Front half of a toy robot's left forearm, which a child bends and which must stay put. Distances are in mm from the elbow pin, down the arm.

- Upper arm: two cheeks of radius 8.8 stand 8.7 apart, half of it on this side of the seam. A 3 mm steel pin crosses them. Between them, from 5 out, a bar 5.4 wide ends the travel at 0 and 80°.
- Elbow drag: enough for 32 g at the fingertip, 84 away, so about 26 mN·m.
- Soft hand: a peg of 28.2 with a flange of 31.2, 1.8 thick, whose lower face is at 45.4. The hand turns ±90° and mustn't pull out.
- The arm ends at 47.5.
- A fingertip may be pulled with 67 N in any direction.
- The rear half is drawn to match.
- 100,000 a year.

The hand's flange has to be trapped, so the forearm closes round it: a 1.8 mm shell in PA6 with 30% glass, with half of a 28.6 mm hole in its end. Two bosses, 22 and 35 mm below the pin, take 2.3 mm screws from the rear half.

At the top is half of the elbow's lug, 4.2 mm thick, with a 3.15 mm hole. A sector cut from it gives the upper arm's bar its 80° of travel. A seat 0.8 mm deep in its front face takes a 4 × 1.5 O-ring, which the cheek squeezes for drag.

Pulled forward or back, the lug bends at its root. 67 N × 73 mm is 4.9 N·m. On 18 × 8.4 mm that gives 23 MPa if both halves act as one, and 46 if they slide. ABS yields in between. PA6 with 30% glass bears about 100 MPa when damp, so the root holds either way. But the lug stands on a 1.8 mm roof that this sum leaves out, so the pull must still be tested.

Worse is the horn that the sector leaves beside the bar. Pulled past straight, it stops 67 N × 84 mm, or 5.6 N·m, at about 7 mm from the pin: 800 N. That acts 3 mm above the horn's root of 5.7 × 8.4 mm and gives 53 MPa. ABS yields below that, which is why the forearm is of glass-filled PA6. The horn's inner corner has a 0.5 mm radius, the most that stays clear of the bar's end. The peak of stress in that corner isn't in the sum, so the test must pull this way too. The rear half takes half of the load, and its designer is asked for the same material and radius. This half weighs 7.7 g, where ABS would weigh 6, and the glass calls for a hardened mould. The upper arm's bar must bear the same 800 N.

The scooped panel, grooves and small piston are decoration, and moulding adds them at no cost per piece.

CAD program (CadQuery, mm):

```python
"""Left forearm front, in PA6 with 30% glass."""

import math
import cadquery as cq

DRAFT, RIB_DRAFT = 1.5, 0.6
LINE_W, LINE_DEPTH = 1.0, 0.6
SMALL = 2.3
PILOT = 0.8  # of the screw's diameter
RING_CORD = 1.5
PIN_D = 3.0
PIN_PLAY = 0.15
ARM_WALL = 1.8
LUG_R = 9.3
LUG_T = 4.2
ELBOW_RANGE = (0, 80)
ELBOW_RING = 4
RING_SEAT = 0.8
ELBOW_HUB = 4.8
STOP_W = 5.4
HORN_R = 0.5  # in the corner between hub and horn, below the stop's end
FOREARM_SEAT = -6
FOREARM_SCREWS = [(0, -22), (0, -35)]
LID_RIB = (6.6, 8, -19, -10)  # under the elbow's lug
FOREARM_TOP, WRIST_Z = -11.5, -47.5
FOREARM_ROWS = ((WRIST_Z, -18.2, 18.2, 18.2, 2.1), (-33, -18.4, 18.4, 18.4, 2.1), (-21, -17.8, 17.8, 17.8, 2.1), (-15, -15.2, 15.2, 15.2, 2.1), (FOREARM_TOP, -10.2, 10.2, 10.2, 2.1))
GUARD_ROWS = ((-45, -22.3, 4, 13.5, 2.6), (-32, -21, 4, 13, 2.6), (-21, -19.2, 4, 11.5, 2.5), (-16.5, -13, 2, 7, 2.3))
SCOOP = [(0, -12.6), (7.6, -12.8), (7.8, -24.5, 7), (0, -24.7)]
PISTON, PISTON_DOTS = (-8.6, 12, -12.2, -17.2), [(-2.6, -14.6), (0, -14.6), (2.6, -14.6)]  # y, diameter, from z, to z
FOREARM_LINES = [[(-7, -28), (14, -28)], [(-7, -43), (14, -43)]]
WRIST_R = 14.1
WRIST_PLAY = 0.2


def step(start, length, degrees):
    return start[0] + length * math.cos(math.radians(degrees)), start[1] + length * math.sin(math.radians(degrees))


LEAN = math.tan(math.radians(DRAFT))
RIB_LEAN = math.tan(math.radians(RIB_DRAFT))


def both(half):
    """A symmetric outline from its right half."""
    return [*half, *((-c[0], *c[1:]) for c in half[::-1] if c[0])]


def edges_of(corners, grow, y=0.0):
    """The lines and arcs of an outline through corners (x, z) or (x, z, radius), moved outward by grow."""
    spots = [cq.Vector(c[0], c[1], 0) for c in corners]
    turn = math.copysign(1, sum(a.cross(b).z for a, b in zip(spots, spots[1:] + spots[:1])))
    bends = []
    for before, spot, after, corner in zip(spots[-1:] + spots, spots, spots[1:] + spots[:1], corners):
        come, go = (spot - before).normalized(), (after - spot).normalized()
        half = math.atan2(come.cross(go).z, come.dot(go)) * turn / 2
        out = (come + go).normalized().cross(cq.Vector(0, 0, turn))
        spot, sign = spot + out * (grow / math.cos(half)), math.copysign(1, half)
        r = max(corner[2] + sign * grow, 0.2) if len(corner) > 2 else 0
        reach = r * abs(math.tan(half))
        bend = (spot - come * reach, spot - out * (sign * r * (1 / math.cos(half) - 1)), spot + go * reach)
        bends.append([cq.Vector(p.x, y, p.y) for p in bend])
    edges = []
    for bend, following in zip(bends, bends[1:] + bends[:1]):
        if (bend[0] - bend[2]).Length > 1e-6:
            edges.append(cq.Edge.makeThreePointArc(*bend))
        edges.append(cq.Edge.makeLine(bend[2], following[0]))
    return edges


def turned(profile, at=(0, 0)):
    """A body of revolution about the y direction from corners (radius, y)."""
    plane = cq.Plane(origin=(at[0], 0, at[1]), xDir=(0.6, 0, 0.8), normal=(-0.8, 0, 0.6))
    return cq.Workplane(plane).polyline(profile).close().revolve(360, (0, 0), (0, 1))


def rod(at, start, end, d, draft=0.0):
    """A round pin of diameter d at start, narrowing by the draft toward end."""
    return turned([(0, start), (d / 2, start), (d / 2 - abs(end - start) * math.tan(math.radians(draft)), end), (0, end)], at)


def totals(lengths):
    run = [0]
    for length in lengths:
        run.append(run[-1] + length)
    return run


def between(places, values, place):
    k = min(max(sum(p <= place for p in places), 1), len(places) - 1)
    t = (place - places[k - 1]) / (places[k] - places[k - 1])
    return [a + (b - a) * t for a, b in zip(values[k - 1], values[k])]


def section(at, low, high, depth, full, tilt):
    """Half a section of a skin: an arch from low to high that leans in from the parting plane."""
    mid, half, fine = (low + high) / 2, (high - low) / 2, []
    for k in range(201):
        c, s = math.cos(k * math.pi / 200), math.sin(k * math.pi / 200)
        r = (abs(c) ** full + abs(s) ** full) ** (-1 / full)
        fine.append((mid + (half - LEAN * depth * r * s) * r * c, depth * r * s * (0 < k < 200)))
    run = totals(math.dist(a, b) for a, b in zip(fine, fine[1:]))
    points = [between(run, fine, run[-1] * k / 12) for k in range(13)]
    ways = [cq.Vector(-LEAN, -way, tilt * way).normalized() * (run[-1] / 12) for way in (1, -1)]
    return cq.Edge.makeSpline([cq.Vector(x, -h, at + tilt * h) for x, h in points], tangents=ways, parameters=list(range(13)), scale=False)


def flowing(rows, grow):
    """Close rows on the smooth curves that the given rows guide, moved outward by grow."""
    rows = list(rows)
    for _ in range(4):
        rows = [rows[0], *(between((0, 1), pair, t) for pair in zip(rows, rows[1:]) for t in (0.25, 0.75)), rows[-1]]
    places, guides = [r[0] for r in rows], []
    for column, out in ((1, -1), (2, 1), (3, 1)):
        slopes = [math.atan2(b[column] - a[column], b[0] - a[0]) for a, b in zip(rows[:1] + rows, rows[1:] + rows[-1:])]
        moved = [(r[0] - out * grow * math.sin(s), r[column] + out * grow * math.cos(s)) for r, s in zip(rows, slopes)]
        moved = [m for k, m in enumerate(moved) if all(m[0] > earlier[0] for earlier in moved[:k])]
        guides.append(([m[0] for m in moved], moved))
    steps = [places[0] - grow + (places[-1] - places[0] + 2 * grow) * k / 200 for k in range(201)]
    return [(s, *(between(*g, s)[1] for g in guides), between(places, rows, min(max(s, places[0]), places[-1]))[4]) for s in steps]


def rise(fine, place, across):
    """How far a skin stands from the parting plane at a point."""
    _, low, high, depth, full = between([r[0] for r in fine], fine, place)
    height = 0
    for _ in range(6):
        share = abs(across - (low + high) / 2) / ((high - low) / 2 - LEAN * height)
        height = depth * max(1 - share**full, 0.001) ** (1 / full)
    return height


def half_body(arches):
    """The solid under a loft of arches, standing on the parting plane."""
    wires = [cq.Wire.assembleEdges([a, cq.Edge.makeLine(a.endPoint(), a.startPoint())]) for a in arches]
    vault = max(cq.Solid.makeLoft(wires).Faces(), key=lambda f: f.Area())
    rims = [e for e in vault.Edges() if abs(e.positionAt(0.5).y) < 1e-4]
    across = [e for e in vault.Edges() if abs(e.positionAt(0.5).y) > 1e-4]
    across.sort(key=lambda e: e.positionAt(0).z)
    ends = [(e, cq.Edge.makeLine(e.positionAt(0), e.positionAt(1))) for e in (across[0], across[-1])]
    outlines = [*(list(end) for end in ends), rims + [chord for _, chord in ends]]
    flats = [cq.Face.makeFromWires(cq.Wire.assembleEdges(edges)) for edges in outlines]
    return cq.Solid.makeSolid(cq.Shell.makeShell([vault, *flats]))


def skin(rows, grow=0.0):
    """One half of a sculpted body, lofted through its rows; grow moves its skin outward."""
    fine, count = flowing(rows, grow), min(2 * len(rows) + 5, 23)
    run = totals(math.hypot(b[0] - a[0], max(abs(b[c] - a[c]) for c in (1, 2, 3))) for a, b in zip(fine, fine[1:]))
    arches = [section(*between(run, fine, run[-1] * k / (count - 1)), 0.6 * LEAN * (1 - 2 * k / (count - 1))) for k in range(count)]
    return cq.Workplane(obj=half_body(arches))


def stamp(rows, shape, depth):
    """The bevelled tool for a relief sunk into the front of a skin."""

    def laid(inset, grow):
        fine, strokes = flowing(rows, grow), []
        for e in edges_of(shape, -inset):
            n = 2 + int(e.Length() / 7)
            spots = [e.positionAt(k / n) for k in range(n + 1)]
            strokes.append([(p.x, -rise(fine, p.z, p.x), p.z) for p in spots])
        return strokes

    def flat(strokes, y):
        return [[(x, y, z) for x, _, z in stroke] for stroke in strokes]

    def curve(stroke):
        return cq.Edge.makeSpline([cq.Vector(*p) for p in stroke], parameters=list(range(len(stroke))))

    wide, narrow = laid(-0.2, 0.3), laid(depth + 0.2, -depth - 0.3)
    depths = [p[1] for stroke in wide + narrow for p in stroke]
    levels = (flat(wide, min(depths) - 0.5), wide, narrow, flat(narrow, max(depths) + 0.5))
    wires = [cq.Wire.assembleEdges([curve(stroke) for stroke in strokes]) for strokes in levels]
    return cq.Workplane(obj=cq.Solid.makeLoft(wires, True))


def groove(rows, line):
    """The tool for a V-shaped panel line, straight across the front of a skin."""
    path = cq.Wire.assembleEdges([cq.Edge.makeLine(*(cq.Vector(x, 0, z) for x, z in line))])
    count = 2 + int(path.Length() / 3.5)
    brim, bottom, side = flowing(rows, 0.35), flowing(rows, -LINE_DEPTH), LINE_W * 0.8
    wires = []
    for k in range(count + 1):
        p = path.positionAt(k / count)
        corners = [(brim, p.z + side), (bottom, p.z), (brim, p.z - side)]
        wires.append(cq.Wire.makePolygon([cq.Vector(p.x, -rise(fine, z, p.x), z) for fine, z in corners], close=True))
    return cq.Workplane(obj=cq.Solid.makeLoft(wires, False))


def boss_d(screw):
    return screw + 2.7


def boss(at, seat, root, screw):
    """A screw boss from its seat back to its root, cored to the pilot size, with a lead-in."""
    way, r, pilot = math.copysign(1, root - seat), boss_d(screw) / 2, PILOT * screw / 2 + 0.02
    lean = abs(root - seat) * RIB_LEAN
    return turned([(pilot + 0.3, seat), (r - 0.3, seat), (r, seat + way * 0.3), (r + lean, root), (pilot - lean, root), (pilot, seat + way * 0.3)], at)


def lid_rib(hand):
    x0, x1, z0, z1 = LID_RIB
    lean = 20 * RIB_LEAN
    return (
        cq.Workplane("XZ")
        .center(hand * (x0 + x1) / 2, (z0 + z1) / 2)
        .rect(x1 - x0, z1 - z0)
        .workplane(offset=20)
        .rect(x1 - x0 + 2 * lean, z1 - z0 + 2 * lean)
        .loft(ruled=True)
    )


def forearm_barrel(grow=0.0):
    return skin(FOREARM_ROWS, grow)


def forearm_body(grow=0.0):
    return forearm_barrel(grow).union(skin(GUARD_ROWS, grow))


def lug():
    half = LUG_R - 0.3
    cheek = -math.sqrt(LUG_R**2 - half**2)
    return (
        cq.Workplane("XZ")
        .moveTo(-half, FOREARM_TOP - 1.2)
        .lineTo(half, FOREARM_TOP - 1.2)
        .lineTo(half, cheek)
        .threePointArc((0, LUG_R), (-half, cheek))
        .close()
        .extrude(LUG_T, taper=1)
    )


def wrist_hole():
    return cq.Workplane("XY", origin=(0, 0, WRIST_Z - 1)).circle(WRIST_R + WRIST_PLAY).extrude(ARM_WALL + 1.6)


def stop_gap():
    """The sector cut from the forearm's lug, in which the upper arm's stop travels."""
    (straight, bent), half = (90 + a for a in ELBOW_RANGE), STOP_W / 2 + 0.04
    ends = step((0, 0), half, straight - 90), step((0, 0), half, bent + 90)
    foot = ELBOW_HUB - HORN_R
    sector = [step((0, 0), foot, straight), (*step(ends[0], foot, straight), HORN_R), step(ends[0], 14, straight), step((0, 0), 20, (straight + bent) / 2), step(ends[1], 14, bent), ends[1]]
    depth = LUG_T + 1
    wires = [cq.Wire.assembleEdges(edges_of(sector, y * RIB_LEAN, -y)) for y in (0, depth)]
    return cq.Workplane(obj=cq.Solid.makeLoft(wires, True)).cut(rod((0, 0), 0, -LUG_T - 2, 2 * ELBOW_HUB, 1))


def piston():
    y, d, top, low = PISTON
    return (
        cq.Workplane("XZ", origin=(0, y, 0))
        .polyline([(0, top), (d / 2, top - 0.3), (d / 2, low + 0.3), (0, low)])
        .close()
        .revolve(360, (0, 0), (0, 1))
        .edges("%CIRCLE")
        .edges(">Z")
        .fillet(0.5)
    )


def forearm():
    features = lid_rib(1).union(lid_rib(-1))
    for at in FOREARM_SCREWS:
        features = features.union(boss(at, FOREARM_SEAT, -20, SMALL))
    arm = (
        forearm_body()
        .union(lug())
        .cut(forearm_body(-ARM_WALL))
        .union(features.intersect(forearm_body(-1.2)))
        .cut(wrist_hole())
        .cut(stop_gap())
        .cut(rod((0, 0), -LUG_T - 1, LUG_T + 1, PIN_D + PIN_PLAY))
        .cut(rod((0, 0), -LUG_T - 1, RING_SEAT - LUG_T, ELBOW_RING + 2 * RING_CORD + 0.5))  # the friction ring's seat
        .cut(stamp(FOREARM_ROWS, both(SCOOP), 0.7).cut(forearm_barrel(-0.7)))
    )
    for line in FOREARM_LINES:
        arm = arm.cut(groove(FOREARM_ROWS, line))
    arm = arm.union(piston().cut(forearm_barrel(-1.2)))
    front = PISTON[0] - PISTON[1] / 2
    for at in PISTON_DOTS:
        arm = arm.cut(rod(at, front - 1, front + 0.9, 1.6, 12))
    return arm


result = forearm()
```
